A removable reagent unit slides onto an instrument from behind and is held down by a pair of these, one at each side. Datum: the middle of the unit's width, on the instrument's deck; x across, z up, in mm.

The unit's steel slide plate is 2.9 thick, reaches to x 31.7, and must run with 0.1 of vertical play, its underside at z 3. It may arrive 0.4 off; its corners are rounded to a radius of 4. When the outlet is blocked, a piston lifts the plate with about 280 N, shared by both sides. Each part stands on two metal bushes of 6.95 diameter at x 35.5, 46 apart along the travel. They rise 1.75 above the deck, and M4 countersunk screws pass through them. The unit's roof is at z 10.5, and other parts begin at x 42.5. Reagent may drip here. The yearly need is 4,000.

A straight bar with one accurate groove is sawn from flat aluminium and milled. It is left bare, so drips must be wiped off. It is 13 mm wide, 9 mm high and 70 mm long.

The groove is 4 mm deep and runs from 3 to 6 mm above the deck, which gives the plate its 0.1 mm. Over the last 4 mm at each end, floor and roof flare by 0.8 mm each, twice the unit's possible offset. Sideways the plate has 0.3 mm of room in each groove, and its rounded corners lead it in. Both ends are alike, so one part serves left and right.

The 3 mm lip over the groove takes 140 N. Even if only 40 mm of its length works, it sees 140 x 4 / (40 x 3² / 6) = 9 MPa, far below yield.

Two 7 mm seats, 1.75 mm deep, drop over the bushes and locate the rail. The screw heads sink into the top.

The part in CadQuery (millimetres):

```python
"""Rail, as it lies on the right; x from the line of its screws (x 35.5 from the unit's middle), y from the middle of its length, z from the deck."""

import cadquery as cq

M4_CLEAR = 4.5
M4_SINK = 9

RAIL_X, RAIL_Y, RAIL_H, RAIL_GROOVE = (28, 41), (96, 166), 9, (4, 3, 6)  # groove: depth, floor, roof
RAIL_FLARE, RAIL_SCREW_X, RAIL_SCREW_Y = (4, 0.8), 35.5, (108, 154)  # flare: length, and rise on each side
RAIL_BUSH_D, RAIL_BUSH_SEAT = 7, 1.75  # seats for the bushes that rise from the deck: diameter and depth


def rail_groove():
    """Outline (y, z) of the rail's groove, which flares at both ends and runs on past them."""
    knee, (_, floor, roof) = (RAIL_Y[1] - RAIL_Y[0]) / 2 - RAIL_FLARE[0], RAIL_GROOVE
    mouth, rise = knee + 2 * RAIL_FLARE[0], 2 * RAIL_FLARE[1]
    half = [(knee, floor), (mouth, floor - rise), (mouth, roof + rise), (knee, roof)]
    return half + [(-y, z) for y, z in half[::-1]]


screws = [(0, y - sum(RAIL_Y) / 2) for y in RAIL_SCREW_Y]
groove = (
    cq.Workplane("YZ")
    .workplane(offset=RAIL_X[0] - RAIL_SCREW_X)
    .polyline(rail_groove())
    .close()
    .extrude(RAIL_GROOVE[0])
)
seats = cq.Workplane("XY").pushPoints(screws).circle(RAIL_BUSH_D / 2).extrude(RAIL_BUSH_SEAT)

rail = (
    cq.Workplane("XY")
    .box(RAIL_X[1] - RAIL_X[0], RAIL_Y[1] - RAIL_Y[0], RAIL_H, centered=(True, True, False))
    .translate((sum(RAIL_X) / 2 - RAIL_SCREW_X, 0, 0))
    .cut(groove)
    .faces(">Z")
    .workplane(origin=(0, 0, RAIL_H))
    .pushPoints(screws)
    .cskHole(M4_CLEAR, M4_SINK, 90)
    .cut(seats)
)

result = rail
```
